- The still half of a toy robot's left claw. With a moving jaw it holds a sweet or paper ball of 5 g.
- Datum: the moving jaw's axis, seen from above; "ahead" is toward the claw's tip.
- It rests on a flat card top, 2 to 13 mm behind the axis, which reaches 7.6 mm to the outer side and 10.6 mm to the body side. The last 3 mm on each of these sides is rounded by a fold.
- The moving jaw swings 45° each way, its top 3.4 mm below this piece's underside. Shut, it curves round the outer side, up to 20 mm from the centre line, and its tip is 61 mm ahead.
- Room: 25 mm to the body side, 65 mm ahead.
- If the servo stalls, the jaw is pushed sideways with 2.3 N, 52 mm ahead.
- Children handle it; 200 a year; dry rooms.

The moving jaw curves round the outer side, so this one hooks round the body side and the two enclose the sweet. It is a flat piece of 1.5 mm corrugated card, cut in one go. A child can copy it with scissors when it is worn.

The stem is 12 mm wide and starts 14 mm behind the axis, so it covers the whole depth of the card top and can be glued there. Its outer 1.4 mm lies over the fold, so the glue holds on 10.6 × 11 mm. The flutes run along the stem, where the bending is greatest.

The hook swings out to 21.5 mm on the body side and comes back to the centre line 44 to 52 mm ahead. Its blade stays about 8 mm wide or more, and all corners but the two at the stem's glued end have a 1 mm radius.

A stalled servo bends the stem with 2.3 × 54 = 124 N·mm. On 12 × 1.5 mm that is 124/36 = 3.4 MPa, taken as solid. That is a lot for fluted card, so this load needs a test; a 5 g sweet asks far less.

The model, in CadQuery:

```python
"""Fixed hook. Origin on the moving jaw's axis, at this piece's underside; it points along -y, and the body side is -x.
HOOK's second numbers, FIXED_STEM_FROM, JAW_NECK and JAW_HEEL count from GRIP_REACH (25 mm) behind that axis."""

import cadquery as cq

CARD = 1.5  # E-flute corrugated card, drawn without its flutes
GRIP_REACH = 25
FIXED_STEM_W, FIXED_STEM_FROM = 12, 11
JAW_NECK, JAW_HEEL, JAW_CORNER = 45, 53, 1
HOOK = [(-16, 50), (-21.5, 57), (-21.5, 66), (-15, 74), (-6, 78), (0, 77), (0, 69), (-6, 68), (-11, 65), (-12.5, 62), (-11, 58), (-7, 55)]

half = FIXED_STEM_W / 2
outline = [(-half, FIXED_STEM_FROM), (-half, JAW_NECK), *HOOK, (half, JAW_HEEL), (half, FIXED_STEM_FROM)]
points = [(x, GRIP_REACH - ahead) for x, ahead in outline]

# every corner is rounded but the two at the stem's root
result = (
    cq.Workplane("XY")
    .polyline(points)
    .close()
    .extrude(CARD)
    .edges("|Z and (not >Y)")
    .fillet(JAW_CORNER)
)
```
